Air has to cross the wall of a screened electronics box; radio noise, up to 2.4 GHz, must not. Design the fitting that does this for one line. A box has four, so we need 2,400 a year.

Take the wall's outer face as datum. The wall is 2 mm thick, with 8.2 mm holes in a row, 18 mm apart. A thin panel nut, M8 × 0.75, 2 mm thick, goes on from inside. A polyurethane tube, 4 mm outside and 2.5 mm inside, is pushed on at each end by hand, and must stay on at 0.4 bar. The fitting has to make good electrical contact with the wall. It works beside an MRI magnet.

A narrow metal tube passes no radio wave below its cut-off. For a 2 mm bore that is 1.84 × c / (π × 2 mm) = 88 GHz, far above 2.4 GHz, and the bore runs through the whole 34 mm length.

Brass is non-magnetic, conducts well and turns fast, so I start from hexagon bar, 12 mm across flats. Its corners measure 13.9 mm, which leaves 4.1 mm between neighbours at the worst. The hexagon is 10 mm high and bears on the wall. The M8 × 0.75 shank is 8 mm long; its 2 mm relief lies inside the wall, so the nut runs on full thread.

Each end has an 8 mm barb, 3.3 mm across, that stretches the tube's 2.5 mm bore and holds it behind a 2.8 mm neck. The price is a thin tip: 2.5 mm outside leaves a wall of 0.25 mm, so the ends need care in handling.

The model, in CadQuery:

```python
"""Air feed-through. An air fitting from hexagon bar that bears on z = 0, with an M8 x 0.75 shank and a barb below; nose is its profile above the head."""

import math

import cadquery as cq

NIPPLE_M = 8
NIPPLE_BORE = 2
NIPPLE_RELIEF = (6.8, 2)
BARB_D, BARB_NECK, BARB_TIP, BARB_L = 3.3, 2.8, 2.5, 8  # for 4 x 2.5 polyurethane tube
FEED_HEAD, FEED_THREAD = (12, 10), 8


def barb(z, way):
    """The profile of a hose barb that starts at z, from its root to its tip."""
    return [
        (BARB_NECK / 2, z),
        (BARB_NECK / 2, z + way * (BARB_L - 4)),
        (BARB_D / 2, z + way * (BARB_L - 4)),
        (BARB_D / 2, z + way * (BARB_L - 3)),
        (BARB_TIP / 2, z + way * BARB_L),
    ]


thread = FEED_THREAD
r, (neck, relief), (across, height) = NIPPLE_M / 2, NIPPLE_RELIEF, FEED_HEAD
nose = barb(height, 1)  # the barb above the head; the long narrow bore passes air, but no radio wave

shank = [(r - 0.5, -thread), (r, 0.5 - thread), (r, -relief), (neck / 2, -relief), (neck / 2, 0)]
crown = [(across / 2 + 1, 0), (across / 2 + 1, height - 0.6), (across / 2 - 0.2, height)]
profile = [
    (NIPPLE_BORE / 2, -thread - BARB_L),
    *barb(-thread, -1)[::-1],
    *shank,
    *crown,
    *nose,
    (NIPPLE_BORE / 2, height + BARB_L),
]

corner = across / math.sqrt(3)
hexagon = (
    cq.Workplane("XY")
    .polyline([
        (corner, 0),
        (corner / 2, across / 2),
        (-corner / 2, across / 2),
        (-corner, 0),
        (-corner / 2, -across / 2),
        (corner / 2, -across / 2),
    ])
    .close()
    .extrude(thread + height + 2 * BARB_L, both=True)
)
nipple = (
    cq.Workplane("XZ")
    .polyline(profile)
    .close()
    .revolve(360, (0, 0, 0), (0, 1, 0))
    .intersect(hexagon)
)

result = nipple
```
